Please design the front leg of a free-standing monitor stand, 400 a year. Take its lower end as zero. It stands upright on a connector with a 46.6 mm spigot, 30 mm long, above a 50 mm band that should be flush with the leg. An M5 screw enters the spigot 16 mm up, from the stand's inner side. At 581 mm is the axis of a level 50 mm tube that runs front to back; the leg is welded under it. At 218 mm a second 50 mm tube is welded to the leg's rear. When somebody pulls the stand to its tipping point, each front leg carries 240 N. Indoor use.

The spigot and the flush band call for a 50 mm tube with a 47 mm bore, so I use 50 x 1.5 mild steel tube. Its section is 228 mm², and 240 N gives about 1 MPa; strength doesn't decide anything here.

The tube is sawn square to 572 mm. A 50.1 mm hole saw then cuts a fish-mouth centred at 581 mm, so that the upper tube lies in it with little gap to weld. Stopping 9 mm short of that tube's axis leaves the lips at full wall thickness; cut to the axis, they would end as feather edges that burn away.

The lower end stays square and sits on the band. One 5.5 mm hole, 16 mm up and through the inner wall only, passes the M5 screw. It lies at right angles to the fish-mouth's axis. The second tube is notched to fit the leg, so the leg needs no cut there.

CAD program (FreeCAD, mm):

```python
"""Front leg, drawn lying along X: its lower end is at x = 0, the stand's inner side is towards -Y, and the fish-mouth's axis runs along Z."""

import FreeCAD as App
import Part
from FreeCAD import Vector

TUBE_D = 50
STAND_WALL = 1.5
TUBE_R = TUBE_D / 2
COPE_D, COPE_LIP = TUBE_D + 0.1, 9  # fish-mouth on a straight tube, and how far its lips stop short of its axis
UPPER_Z = 755
LEG_JOINT_Z = 166
BAND_H = 8
LEG_SCREW = 16

LEG_START = LEG_JOINT_Z + BAND_H

span = UPPER_Z - LEG_START
end = span - COPE_LIP

X_AXIS = Vector(1, 0, 0)
tube = Part.makeCylinder(TUBE_R, end, Vector(0, 0, 0), X_AXIS)
tube = tube.cut(Part.makeCylinder(TUBE_R - STAND_WALL, end + 2, Vector(-1, 0, 0), X_AXIS))

cope = Part.makeCylinder(COPE_D / 2, 2 * TUBE_D, Vector(span, 0, -TUBE_D))
tube = tube.cut(cope)

# the screw hole goes through the wall at -Y only
hole = Part.makeCylinder(5.5 / 2, TUBE_D, Vector(LEG_SCREW, -TUBE_D, 0), Vector(0, 1, 0))
tube = tube.cut(hole)

result = tube
Part.show(result)
```
